Close the open end of a spirit level's bore in a cast iron hand tool, for good: nobody will need to open it again. Datum is the flat seat at the mouth.

The mouth is reamed to 8 mm, 6 mm deep. The iron round it is only 1.75 mm thick and must not crack. A scriber sits beside it with its axis 8.6 mm from yours: its collar is 5 mm across and stands 0.6 mm above the seat, and from 3 mm above the seat its knob is 6 mm across. Leave both free. The cap sees oil, damp and knocks in a drawer, but no steady load. 4,000 a year.

A permanent closure in thin iron calls for a press fit that is only just tight. The spigot is 8.03 mm in the 8 mm hole, so 0.03 mm tight, and knurled so that it bites without a heavy squeeze. It is 4 mm long and bored out to 6 mm, leaving a wall of about 1 mm that still stands the knurling tool. A 0.3 mm chamfer leads it in.

The head is 11 mm across and covers the joint. Its rim comes 5.5 mm toward the scriber and clears the collar by 0.6 mm. At 2 mm thick it stays below the wide part of the knob. The outer edge has a 1.4 mm round, so that knocks find no sharp corner.

It is turned from brass C360 bar, which does not rust and knurls cleanly.

CAD program (CadQuery, mm):

```python
"""Vial cap."""

import cadquery as cq

CHAMFER = 0.3
CAP_D, CAP_T, CAP_R, CAP_UNDER_R = 11, 2, 1.4, 0.5
CAP_SEAT_D = 8
CAP_SPIGOT_L = 4
CAP_BORE_D = 6
CAP_TIGHT = 0.03  # a light, knurled fit, which spares the iron housing

# The hollow spigot is knurled but drawn plain
cap = (
    cq.Workplane("XY")
    .circle(CAP_D / 2)
    .extrude(CAP_T)
    .faces(">Z")
    .edges()
    .fillet(CAP_R)
    .faces("<Z")
    .edges()
    .fillet(CAP_UNDER_R)
    .faces("<Z")
    .workplane()
    .circle((CAP_SEAT_D + CAP_TIGHT) / 2)
    .extrude(CAP_SPIGOT_L)
    .faces("<Z")
    .edges()
    .chamfer(CHAMFER)
    .faces("<Z")
    .workplane()
    .hole(CAP_BORE_D, CAP_SPIGOT_L)
)

result = cap
```
